The hollow head of a small show robot is open at the top, so that its eye lamps can be reached, and needs a cover. The head's rim is flat, 70 mm wide and 66 deep outside, with corners of 13 mm radius. Two bosses in it, on the line through the middle of its depth and 30 mm to either side, take 2.9 × 9.5 mm tapping screws with heads 5.6 mm across and 2.4 high, in holes 9 mm deep. A cloth band is wrapped round the head and must not catch on anything. The robot may sit in a car at 50 °C; three covers are needed a year.

At three a year I print it, in PETG, which stands 50 °C with room to spare. It lies on its flat underside and needs no supports.

The outline repeats the head's, 70 × 66 mm with 13 mm corners, so that the cloth finds no step at the joint. The cover is 5 mm thick, and its upper edge is rounded to 4 mm, which makes it look like the top of a skull and gives the cloth nothing to catch on.

The thickness also hides the screws. Each has a 3.2 mm hole with a 6.2 mm counterbore, 3 mm deep, so the 2.4 mm head sinks below the top. Under the head 2 mm of plastic remain, and 7.5 mm of the screw reach into the boss, short of the hole's end.

The model, in OpenSCAD:

```openscad
// Crown. Lid of the head, under the headcloth.
//
// The underside lies on z = 0 and the face is toward -y. The origin is on the neck's axis,
// 5 mm in front of the middle of the head's depth.

$fn = 96;
eps = 0.01;

HEAD_W = 70;
HEAD_FRONT = -28;
HEAD_BACK = 38;
HEAD_R = 13;
HEAD_WALL = 2;
CROWN_H = 5;
HEAD_Y = (HEAD_FRONT + HEAD_BACK) / 2;
CROWN_SCREW_X = 30;

screws = [for (s = [-1, 1]) [s * CROWN_SCREW_X, HEAD_Y]];

// Holes that run from the top down into the crown.
module holes(points, diameter, depth) {
    for (p = points)
        translate([p[0], p[1], CROWN_H - depth])
            cylinder(d = diameter, h = depth + eps);
}

// Round corner post with a filleted top edge.
module corner() {
    r = CROWN_H - 1;
    rotate_extrude()
        polygon(concat(
            [[0, 0], [HEAD_R, 0]],
            [for (i = [0 : 24])
                let (a = i * 90 / 24)
                [HEAD_R - r + r * cos(a), CROWN_H - r + r * sin(a)]],
            [[0, CROWN_H]]
        ));
}

module head_block() {
    hull()
        for (x = [-HEAD_W / 2 + HEAD_R, HEAD_W / 2 - HEAD_R],
             y = [HEAD_FRONT + HEAD_R, HEAD_BACK - HEAD_R])
            translate([x, y, 0])
                corner();
}

module crown() {
    difference() {
        head_block();
        holes(screws, 3.2, CROWN_H + eps);
        holes(screws, 6.2, CROWN_H - HEAD_WALL);
    }
}

crown();
```
